- Left post of an easel's leaning frame; a brace props it at an adjustable lean. Heights are from the bottom rail's underside, depths from the frame's front.
- The foot stands in a housing 32.4 wide and 48 deep, floor at 18. An M6 bolt rises through its centre to 63; the barrel nut (10 x 12) sits at 55.
- A top rail, 30 high and 22 thick, meets the inner face at 913, flush with the back. Its tenon, 16 high, 12 thick and 10 long, is centred 35.5 deep. An M6 x 60 bolt from outside must pass a nut 20 inside the shoulder by 8.
- The brace's M6 bolt crosses from side to side, 24 deep. It must travel from 267.5 to 354.5 and stop positively at both ends; further lean topples the easel.
- 18 mm washers clamp both faces there with 320 N.
- Bolt load: 65 N across the post, 57 N along it.
- Yearly need: 300.

The housing and the top bolt fix the section at 32 x 48. I make it in mahogany, sawn, routed and drilled.

The brace bolt runs in a slot 7 wide, whose round lower end stops it at 267.5. The slot runs on to about 606, so the upper stop is a 5 x 40 wood screw driven from behind across it at 360: 360 - 2.5 - 3 = 354.5. Its 3.5 pilot goes through the rear wall and on into the front one, so the thread bites in each and does not draw the slot together.

The slot leaves 20.5 mm of wood in front and behind. The bolt's 65 N, 354.5 mm up, gives 23 N m at most, roughly 2 N/mm².

The top mortise is 28.4 x 12.4 and 11 deep, with round ends for the square tenon. The post ends at 978, so about 50 mm of wood stands above that mortise. The barrel nut goes in from behind, where its hole is out of sight.

The part in CadQuery (millimetres):

```python
"""Left upright."""

import cadquery as cq

LEFT = -1
EASE = 3  # radius on the timber's edges
FIT = 0.4  # play in tenons and housings, before varnish
M6_CLEAR = 6.6
HEAD_SEAT_DEPTH = 3
FRAME_BOLT_L = 60
BARREL_L = 12
BARREL_HOLE = 10.2
BARREL_TO_TIP = 8  # how far a bolt passes its nut's axis
TIP_ROOM = 5  # holes run on past the bolts
STOP_SCREW = (5, 40)
PILOT = 0.7  # of a wood screw's diameter
TENON_T = 12
TENON_SHOULDER = 7
MORTISE_DEPTH = 11
RAIL_T = 22
FRAME_D = 48
BOTTOM_RAIL_H = 34
CORNER_R = 5
HOUSING_DEPTH = 16
UPRIGHT_W, UPRIGHT_TOP, UPRIGHT_CHAMFER = 32, 978, 8
SLOT_TOP = 603
SLOT_W, SLOT_BOTTOM = 7, 268  # the slots' lower ends stop the frame 1.5 degrees short of plumb
STOP_Z = 360  # a screw across each slot stops the lean at 16 degrees, well before the loaded easel would tip
TOP_RAIL_H, TOP_RAIL_Z = 30, 913
TOP_TENON_Z = EASE / 2  # toward the front, so that both shoulders bear alike on the upright's flat
UPRIGHT_FOOT = BOTTOM_RAIL_H - HOUSING_DEPTH
FOOT_NUT_Z = HEAD_SEAT_DEPTH + FRAME_BOLT_L - BARREL_TO_TIP
TOP_RAIL_Y = FRAME_D - RAIL_T / 2
TOP_BOLT_Y = TOP_RAIL_Y - TOP_TENON_Z


def mortise_size(rail_w):
    """A routed mortise: its round ends lie beyond the tenon's edges."""
    return rail_w - 2 * TENON_SHOULDER + TENON_T + FIT, TENON_T + FIT


side = LEFT

upright = (
    cq.Workplane("XY", origin=(0, 0, UPRIGHT_FOOT))
    .box(UPRIGHT_W, FRAME_D, UPRIGHT_TOP - UPRIGHT_FOOT, centered=(True, False, False))
    .edges("|X and >Z")
    .chamfer(UPRIGHT_CHAMFER)
    .edges("|X and (not <Z)")
    .fillet(CORNER_R)
    .faces("|X")
    .edges("not <Z")
    .fillet(EASE)
)

# Slot
upright = (
    upright.copyWorkplane(cq.Workplane("YZ", origin=(0, FRAME_D / 2, (SLOT_BOTTOM + SLOT_TOP) / 2)))
    .slot2D(SLOT_TOP - SLOT_BOTTOM + SLOT_W, SLOT_W, 90)
    .cutBlind(UPRIGHT_W, both=True)
)

# Top rail's mortise and bolt hole
upright = (
    upright.copyWorkplane(cq.Workplane("YZ", origin=(-side * UPRIGHT_W / 2, TOP_BOLT_Y, TOP_RAIL_Z)))
    .slot2D(*mortise_size(TOP_RAIL_H), 90)
    .cutBlind(side * MORTISE_DEPTH)
    .copyWorkplane(cq.Workplane("YZ", origin=(UPRIGHT_W / 2, TOP_BOLT_Y, TOP_RAIL_Z)))
    .hole(M6_CLEAR, UPRIGHT_W)
)

# Barrel nut and bolt in the foot
upright = (
    upright.copyWorkplane(cq.Workplane("ZX", origin=(0, FRAME_D, FOOT_NUT_Z)))
    .hole(BARREL_HOLE, (FRAME_D + BARREL_L) / 2)
    .copyWorkplane(cq.Workplane("YX", origin=(0, FRAME_D / 2, UPRIGHT_FOOT)))
    .hole(M6_CLEAR, FOOT_NUT_Z + BARREL_TO_TIP + TIP_ROOM - UPRIGHT_FOOT)
)

# The stop screw's thread bites in both walls of the slot, so it does not draw them together
upright = upright.copyWorkplane(cq.Workplane("ZX", origin=(0, FRAME_D, STOP_Z))).cskHole(
    round(PILOT * STOP_SCREW[0], 1), 2 * STOP_SCREW[0], 90, STOP_SCREW[1] + 1
)

result = upright
```
